The cap closes the turning bell of a small drone motor and carries the propeller. Heights are from the motor's mounting face, in mm.

- Propeller seat at 13.2, with M2 screws on a 5 circle that reach 2 deep.
- The 2.01 shaft is pressed in from above. It has a 2.35 head, 0.365 high, with a 118 degree cone beneath. The head's top lies 0.1 below the seat.
- The hub runs on a shim at 10.8.
- A steel ring, 16.6 bore and 18.2 outside, has its top at 9.3. Twelve magnets 3.2 wide stand inside it, evenly spaced, with their tops at 8.3.
- Fixed coils reach 8.85 high and 6.4 from the axis, and need cooling air. Their steel core reaches 8.1 high and 7 from the axis.
- Thrust 4.5 N; peak torque 32 mN m.
- Yearly need: 12,000.

The shaft bore and the ring's seat must run true to each other, so I turn both in one chucking from 7075 bar. The ring presses on to a 16.63 mm spigot, 0.03 mm tight, which centres it. Twelve notches in the spigot, 3.24 mm wide, space the magnets.

The shaft's head seats in a cone in the hub. Thrust pushes the cap against that head, so it doesn't depend on the press fit.

Between hub and rim stand three pairs of spokes, 0.8 mm wide, and air passes between them to the coils. Thrust goes from hub to shaft, so the spokes carry the torque: 32 / 6 / 4.2 = 1.3 N each. Over 3.2 mm that puts at most 40 MPa on their thin ends, 1 mm high. The underside slopes and stays at least 1 mm above the coils.

Four M2 threads go through the 2.4 mm hub, so a propeller can use either pair.

CAD program (FreeCAD, mm):

```python
"""Bell cap."""

import math
import FreeCAD as App
import Part
from FreeCAD import Vector

M2 = 2
TUBE_TOP = 10.5
BEARING_BORE = 2
SHIM_T = 0.3
POLES = 12
MAGNET_W = 3.2
BOND = 0.02
BELL_D, RING_Z, RING_H, RIM_H, RIM_BREAK = 18.2, 3.5, 5.8, 1, 0.4
SPIGOT_D = 16.63
SPIGOT_H = 2
SPIGOT_LEAD = 0.25
CAP_BORE = 15
NOTCH_W, NOTCH_H = MAGNET_W + 2 * BOND, 1  # notches in the spigot space the magnets
RING_TOP = RING_Z + RING_H
SPIGOT_Z = RING_TOP - SPIGOT_H
SEAT_D, SEAT_Z, RIM_LAND_D = 8.2, 13.2, 15.4
HUB_Z, RECESS_Z = TUBE_TOP + SHIM_T, RING_TOP + 0.2
SPOKE_PAIRS, SPOKE_W, SPOKE_GAP, SPOKE_PHASE, VENT_R = 3, 0.8, 2.2, 20, 0.8
PROP_PITCH_CIRCLE = 5
HEAD_SEAT_D = 2.4
HEAD_SEAT_DEPTH = 0.45
HEAD_SEAT_ANGLE = 118


def turning(profile):
    """A half section (radius, z), to be revolved about z."""
    points = [Vector(r, 0, z) for r, z in profile]
    return Part.Face(Part.makePolygon(points + points[:1]))


def polar(shape, count, start=0):
    """Copies of a shape, evenly spaced about z."""
    return [shape.rotated(Vector(0, 0, 0), Vector(0, 0, 1), start + k * 360 / count) for k in range(count)]


def vent(half_angle, side):
    """A vent about the x axis with rounded corners.

    Its lower side runs at -half_angle to the x axis and passes the centre at the distance side.
    """
    a = math.radians(-half_angle)
    along, inward = Vector(math.cos(a), math.sin(a), 0), Vector(-math.sin(a), math.cos(a), 0)
    inner, outer = SEAT_D / 2 + 0.1, CAP_BORE / 2 - 0.1
    corners = []
    for r, centre_r in ((inner, inner + VENT_R), (outer, outer - VENT_R)):
        y = side + VENT_R
        centre = along * math.sqrt(centre_r ** 2 - y ** 2) + inward * y
        on_rim = centre * (r / centre_r)
        on_side = centre - inward * VENT_R
        middle = centre + (on_rim + on_side - centre * 2).normalize() * VENT_R
        corners.append((on_rim, middle, on_side))
    (i1, i2, i3), (o1, o2, o3) = corners
    j1, j2, j3, p1, p2, p3 = [Vector(p.x, -p.y, 0) for p in (i1, i2, i3, o1, o2, o3)]
    curves = [
        Part.Arc(i1, i2, i3),
        Part.LineSegment(i3, o3),
        Part.Arc(o3, o2, o1),
        Part.Arc(o1, Vector(outer, 0, 0), p1),
        Part.Arc(p1, p2, p3),
        Part.LineSegment(p3, j3),
        Part.Arc(j3, j2, j1),
        Part.Arc(j1, Vector(inner, 0, 0), i1),
    ]
    face = Part.Face(Part.Wire([c.toShape() for c in curves]))
    return face.extrude(Vector(0, 0, SEAT_Z))


def cap_vents():
    half_pitch = 180 / SPOKE_PAIRS
    between_spokes = vent(0, -SPOKE_GAP / 2)
    between_pairs = vent(half_pitch, SPOKE_GAP / 2 + SPOKE_W)
    return polar(between_spokes, SPOKE_PAIRS, SPOKE_PHASE) + polar(between_pairs, SPOKE_PAIRS, SPOKE_PHASE + half_pitch)


def head_seat_z(d):
    """The height at which the cone under the shaft's head has this diameter."""
    return SEAT_Z - HEAD_SEAT_DEPTH - (HEAD_SEAT_D - d) / 2 / math.tan(math.radians(HEAD_SEAT_ANGLE / 2))


rim, spigot, bore, head = RING_TOP + RIM_H, SPIGOT_D / 2, BEARING_BORE / 2, HEAD_SEAT_D / 2
cap = turning([(bore, HUB_Z), (SEAT_D / 2, HUB_Z), (CAP_BORE / 2, RECESS_Z), (CAP_BORE / 2, SPIGOT_Z), (spigot - SPIGOT_LEAD, SPIGOT_Z),
               (spigot, SPIGOT_Z + SPIGOT_LEAD), (spigot, RING_TOP), (BELL_D / 2, RING_TOP), (BELL_D / 2, rim - RIM_BREAK), (BELL_D / 2 - RIM_BREAK, rim),
               (RIM_LAND_D / 2, rim), (SEAT_D / 2, SEAT_Z), (head, SEAT_Z), (head, head_seat_z(HEAD_SEAT_D)), (bore, head_seat_z(BEARING_BORE))])
cap = cap.revolve(Vector(0, 0, 0), Vector(0, 0, 1), 360)
cap = cap.cut(cap_vents())

notch = Part.makeBox(2, NOTCH_W, NOTCH_H, Vector(CAP_BORE / 2 - 1, -NOTCH_W / 2, SPIGOT_Z))
cap = cap.cut(polar(notch, POLES))

hole = Part.makeCylinder(M2 / 2, SEAT_Z - HUB_Z, Vector(PROP_PITCH_CIRCLE / 2, 0, HUB_Z))
cap = cap.cut(polar(hole, 4))

result = cap
Part.show(result)
```
